- Job: closes the left side of a toy car's body and carries its charging port. Datum: body centre, x to the tail, y up, z outward; mm.
- Shells: opening with R13.3 ends about x ±15, seat z 18.3, skin z 20. Inside is a rim of R12.4 with its back at z 17.1. The rim has 4.6 wide notches at both ends, above x -10 and 15, and below x -10. The shells close on the panel from above and below.
- Gearbox: bearing boss Ø5 at (19, -4.7); hole Ø1.94 at (0.5, -4.7), floor z 13.
- Soft pad: 19 x 13.2, round-ended, centred at (-14.9, 0). Its two eyes, Ø1.6 and 1 thick, lie behind the panel at (-10.5, ±8.2). The owner lifts its front end with a fingernail.
- Port bezel: lies between panel and port board, and clamps the pad's eyes against the panel's back. Its floor fills the pad's opening up to z 18.8. Ø1.7 holes at (-10.5, ±8.2), mouth z 17.55, take the ends of the pins that hold the eyes.
- Port board: outer face z 13.1, 2 x 5 screws at (-16, ±8.9). The charging plug loads each with 25 N inward.
- Quantity: 200,000 yearly.

The panel is trapped once the shells close, so it needs no screws of its own. Five tabs pass the notches and hook 0.7 mm beyond the panel's edge, behind the shells' wall.

Until then a 2 mm dowel, 0.06 mm tight in the gearbox's hole, holds the panel on and stops it turning about the bearing boss. The boss passes a 5.25 mm hole.

It is an ABS injection moulding, 1.6 mm thick with 0.1 mm of play round its edge. Two posts, 4.2 mm at the tip, carry the port board. A 5 mm screw through a 1 mm board leaves 4 mm. Its point takes 1.6 mm and the hole's lead-in 0.3 mm, which leaves 2.1 mm of full thread, so 25 N shears about 10.6 mm² of plastic at some 2.4 MPa.

Two 1.6 mm pins pass through the pad's eyes into the bezel. A sloping scoop ahead of the pad leads a nail under its edge. Slanted grooves, 0.3 mm deep, cover the rest of the face.

CAD program (CadQuery, mm):

```python
"""Left panel."""

import math
import cadquery as cq

DRAFT = 0.6  # degrees, on the board's posts and their screw holes
SLOPE = math.tan(math.radians(DRAFT))
FIT, LEAD = 0.1, 0.3  # play between mouldings that locate each other, and the lead-in on their edges
BODY_END = 15
BODY_SIDE = 20
SEAM = 23.7
PILOT_D = 1.6
BOSS_D = 4.2
PANEL_R, PANEL_T = 13.3, 1.6
PANEL_BACK = BODY_SIDE - PANEL_T
LIP_BACK = 17.1
TABS = [(-BODY_END, 180), (BODY_END, 0), (-10, 90), (BODY_END, 90), (-10, 270)]  # x of the foot, and direction
TAB_WIDE, TAB_T, TAB_REACH = 4, 1.1, 0.7
GROOVE_W, GROOVE_DEEP, GROOVE_PITCH, GROOVE_ANGLE, GROOVE_X, GROOVE_MARGIN = 0.6, 0.3, 2, 58, -8.6, 1.25
PAD_X = -14.9
PAD_LONG = 19
PAD_HIGH = 13.2
PAD_FLOOR = 18.8
WING_X = -10.5
WING_T = 1
WING_PINS, WING_PIN_D = [(WING_X, side * 8.2) for side in (-1, 1)], 1.6
SCOOP = 1.2
SCOOP_R = 5
DOWEL_X, DOWEL_D, DOWEL_TIP = 0.5, 2, 13.4  # at the bearing boss's height, from the panel into the gearbox's hole
AXLE_X, TYRE_R = 19, 19
BEARING_D = 5
BOARD_T = 1
PORT_X = -16
PORT_BACK = 12.1
PORT_SCREW_Z = 8.9


def polar(radius, degrees):
    return radius * math.cos(math.radians(degrees)), radius * math.sin(math.radians(degrees))


def boss(x, y, d, tip, root):
    """A drafted post or core pin along z, with this diameter at its tip."""
    root_r = d / 2 + SLOPE * abs(tip - root)
    return turned((0, root), (root_r, root), (d / 2, tip), (0, tip)).translate((x, y, 0))


def bore(x, y, d, mouth, floor, lead=0.3, narrows=0.0):
    """A hole along z with a lead-in at its mouth; it is straight unless its radius narrows toward the floor."""
    lead_end = mouth + math.copysign(lead, floor - mouth)
    return turned(
        (0, mouth), (d / 2 + lead, mouth), (d / 2, lead_end), (d / 2 - narrows, floor), (0, floor)
    ).translate((x, y, 0))


def pilot(x, y, mouth, floor):
    """The drafted hole for a thread-forming screw, with a lead-in."""
    return bore(x, y, PILOT_D + 0.06, mouth, floor, narrows=SLOPE * abs(mouth - floor))


def turned(*points):
    """A solid of revolution about z through (radius, z) corners."""
    return cq.Workplane("XZ").polyline(points).close().revolve(360, (0, 0, 0), (0, 1, 0))


def from_spine(x, y, half):
    """Distance from the middle line of a stadium."""
    return math.hypot(max(abs(x) - half, 0), y)


def groove_lines(keep_clear):
    """End points of the slanted grooves, which stop short of the rim and of what keep_clear marks."""
    dx, dy = polar(1, -GROOVE_ANGLE)
    lines = []
    for k in range(-12, 22):
        run = []
        for step in range(-320, 321):
            x, y = GROOVE_X + k * GROOVE_PITCH + dx * step / 20, dy * step / 20
            if from_spine(x, y, BODY_END) < PANEL_R - GROOVE_MARGIN - GROOVE_W / 2 and not keep_clear(x, y):
                run.append((x, y))
            elif run:
                lines += [(run[0], run[-1])] if len(run) > 20 else []
                run = []
    return lines


def panel(keep_clear):
    """The ribbed plate with its tabs, the hole for the wheel's bearing, and the dowel that clocks and keeps it on the gearbox."""
    axle = (AXLE_X, TYRE_R - SEAM)
    high = 2 * (PANEL_R - FIT)
    plate = (
        cq.Workplane("XY", origin=(0, 0, PANEL_BACK))
        .slot2D(2 * BODY_END + high, high)
        .extrude(PANEL_T)
        .edges(">Z")
        .chamfer(0.15)
        .edges("<Z")
        .chamfer(LEAD)
    )

    grooves = cq.Workplane("XY", origin=(0, 0, BODY_SIDE))
    for a, b in groove_lines(lambda x, y: keep_clear(x, y) or math.dist((x, y), axle) < BEARING_D / 2 + 2):
        middle = ((a[0] + b[0]) / 2, (a[1] + b[1]) / 2)
        grooves = grooves.pushPoints([middle]).slot2D(math.dist(a, b) + GROOVE_W, GROOVE_W, -GROOVE_ANGLE)
    plate = plate.cut(grooves.extrude(-GROOVE_DEEP))

    # tabs that hook behind the shells' rim
    stems = tabs(0, PANEL_BACK + LEAD, PANEL_BACK + LEAD - LIP_BACK + FIT)
    hooks = (
        tabs(TAB_REACH, LIP_BACK - FIT, TAB_T)
        .faces(">Z")
        .edges()
        .filter(lambda e: from_spine(e.Center().x, e.Center().y, BODY_END) > PANEL_R + TAB_REACH / 2)
        .chamfer(LEAD)
    )
    dowel = turned(
        (0, PANEL_BACK),
        (DOWEL_D / 2, PANEL_BACK),
        (DOWEL_D / 2, DOWEL_TIP + 0.5),
        (DOWEL_D / 2 - LEAD, DOWEL_TIP),
        (0, DOWEL_TIP),
    ).translate((DOWEL_X, axle[1], 0))
    return (
        plate.union(stems)
        .union(hooks)
        .union(dowel)
        .cut(bore(*axle, BEARING_D + 0.25, PANEL_BACK, BODY_SIDE))
    )


def tabs(reach, top, deep):
    """The panel's tabs, reaching this far beyond its edge, from this height down."""
    outer, inner = 2 * (PANEL_R - FIT + reach), 2 * (PANEL_R - FIT - TAB_T)
    feet = cq.Workplane("XY")
    for x, way in TABS:
        feet = feet.union(
            cq.Workplane("XY", origin=(x, 0, top))
            .transformed(rotate=(0, 0, way))
            .center(PANEL_R, 0)
            .rect(6, TAB_WIDE)
            .extrude(-deep)
        )
    rim = (
        cq.Workplane("XY", origin=(0, 0, top))
        .slot2D(2 * BODY_END + outer, outer)
        .slot2D(2 * BODY_END + inner, inner)
        .extrude(-deep)
    )
    return rim.intersect(feet)


pin, pin_tip = WING_PIN_D / 2, PANEL_BACK - WING_T - 1.6
plate = panel(lambda x, y: from_spine(x - PAD_X, y, (PAD_LONG - PAD_HIGH) / 2) < PAD_HIGH / 2 + GROOVE_MARGIN)
plate = plate.cut(cq.Workplane("XY", origin=(PAD_X, 0, PANEL_BACK)).slot2D(PAD_LONG, PAD_HIGH).extrude(PANEL_T))

# leads a nail under the pad's front edge
scoop = turned((0, PAD_FLOOR), (SCOOP_R - SCOOP - 0.2, PAD_FLOOR), (SCOOP_R, BODY_SIDE), (0, BODY_SIDE))
plate = plate.cut(scoop.translate((PAD_X - PAD_LONG / 2 - SCOOP + SCOOP_R, 0, 0)))

for side in (-1, 1):
    plate = plate.union(boss(PORT_X, side * PORT_SCREW_Z, BOSS_D, PORT_BACK + BOARD_T, PANEL_BACK))
    plate = plate.cut(pilot(PORT_X, side * PORT_SCREW_Z, PORT_BACK + BOARD_T, PANEL_BACK - 0.4))

for x, y in WING_PINS:  # they pass through the pad's eyes into the bezel
    wing_pin = turned((0, PANEL_BACK), (pin, PANEL_BACK), (pin, pin_tip + 0.5), (pin - LEAD, pin_tip), (0, pin_tip))
    plate = plate.union(wing_pin.translate((x, y, 0)))

result = plate
```
